The nose of a drone's pod needs a wall on each side, between the pod's kink and the firewall; 200 a year, and one piece should serve left and right. Each wall closes in by 7.5 degrees towards the firewall. Measure forwards from the kink along the wall, and up from the floor's top. The floor is 3 mm thick, with 24 mm fingers at 40, 115 and 190 mm. The firewall's rear face is 231.6 mm ahead; it is 6 mm thick and has a notch 10.2 mm high, centred 5 mm up. The cover lies 37.6 mm up at the kink and falls forwards by 2 degrees. A cover lug with a 6 x 3 mm peg sits 214 mm ahead along the cover, the peg 6 mm below it.

Each wall carries 20 N of propeller pull, and a hard landing bends it with 8 N m at the kink. There a bent aluminium splice, 1 mm thick and 32 mm high, stands on the floor and is glued inside the wall's last 21 mm; it takes the bending on into the pod's side.

The wall is a flat 3 mm plywood plate, cut by laser. All its edges are square and it has no countersinks, so the same piece fits either side.

Bending decides the depth. The weakest place near the kink is above the rear finger slot, where about 36.6 mm of height is left: 8,000 / (3 × 36.6² / 6) = 12 MPa, which plywood carries easily. So the wall can follow the cover down to 29.6 mm above the floor at the front, where the moment is small.

A 10 mm tenon, 6 mm long, goes right through the firewall and takes the propeller's pull in glued faces. Its corners are cut back by 0.5 mm to find the notch. The finger slots are 24.2 mm wide, for glue. The lug's hole is oblong and lies parallel to the sloping top edge, so the lug takes the cover's angle by itself.

CAD program (CadQuery, mm):

```python
"""Nose side, drawn flat: x runs aft from the kink, so places ahead of it are negative, and y runs up from the floor's top."""

import math
import cadquery as cq


def sin(angle):
    return math.sin(math.radians(angle))


def cos(angle):
    return math.cos(math.radians(angle))


def tan(angle):
    return math.tan(math.radians(angle))


PLY, THICK_PLY = 3, 6
PLAY = 0.2  # of a finger or peg in its slot
LEAD_IN = 0.5
NOSE_R = 11  # of the wing's leading edge; the wing's curve sets the cover's height
CAMBER = ((12, 48), (33, 17), (220, 0))  # arcs from the leading edge to the crest: radius, slope at the end
CAMBER_POINTS, CAMBER_SLOPES = [(0, NOSE_R)], (90, *(slope for _, slope in CAMBER))
for (radius, slope), before in zip(CAMBER, CAMBER_SLOPES):
    CAMBER_POINTS.append((CAMBER_POINTS[-1][0] + radius * (sin(before) - sin(slope)), CAMBER_POINTS[-1][1] + radius * (cos(slope) - cos(before))))
CREST_Y, CREST_Z = CAMBER_POINTS[-1]
COVER_T, COVER_PROUD = 1.5, 1
COVER_DROP = COVER_T - COVER_PROUD  # of the covers' underside below the wing's skin
POD_TOP = CREST_Z - COVER_DROP
KINK_Y = -56
TAPER = 7.5
NOSE_SLOPE = 2
FIREWALL_Y = -286
NOSE_SIDE_L = (KINK_Y - FIREWALL_Y - PLY * sin(TAPER)) / cos(TAPER)
FINGER_L = 24
NOSE_FINGERS = (-40, -115, -190)
NOSE_TENON = (5, 10)
LUG_PEG = (6, 3)
PEG_DOWN = 6
NOSE_SCREW_ALONG = -214
NOSE_FALL = math.degrees(math.atan(tan(NOSE_SLOPE) * cos(TAPER)))  # along a nose side's top edge


def tenon(width, length=PLY):
    """A tenon along +y with lead-in corners."""
    half = width / 2
    return (
        cq.Workplane("XY")
        .polyline([(-half, 0), (half, 0), (half, length - LEAD_IN), (half - LEAD_IN, length), (LEAD_IN - half, length), (-half, length - LEAD_IN)])
        .close()
        .extrude(PLY)
    )


finger_slots = (
    cq.Workplane("XY")
    .pushPoints([(y, -PLY) for y in NOSE_FINGERS])
    .rect(FINGER_L + PLAY, 2 * PLY)
    .extrude(PLY)
)

peg_slot = (
    cq.Workplane("XY")
    .center(NOSE_SCREW_ALONG, -PEG_DOWN)
    .rect(LUG_PEG[0] + PLAY, LUG_PEG[1] + PLAY)
    .extrude(PLY)
    .rotate((0, 0, 0), (0, 0, 1), NOSE_FALL)
    .translate((0, POD_TOP, 0))
)

side = (
    cq.Workplane("XY")
    .polyline([(0, -PLY), (0, POD_TOP), (-NOSE_SIDE_L, POD_TOP - NOSE_SIDE_L * tan(NOSE_FALL)), (-NOSE_SIDE_L, -PLY)])
    .close()
    .extrude(PLY)
    .union(tenon(NOSE_TENON[1], THICK_PLY).rotate((0, 0, 0), (0, 0, 1), 90).translate((-NOSE_SIDE_L, NOSE_TENON[0], 0)))
    .cut(finger_slots)
    .cut(peg_slot)
)

result = side
```
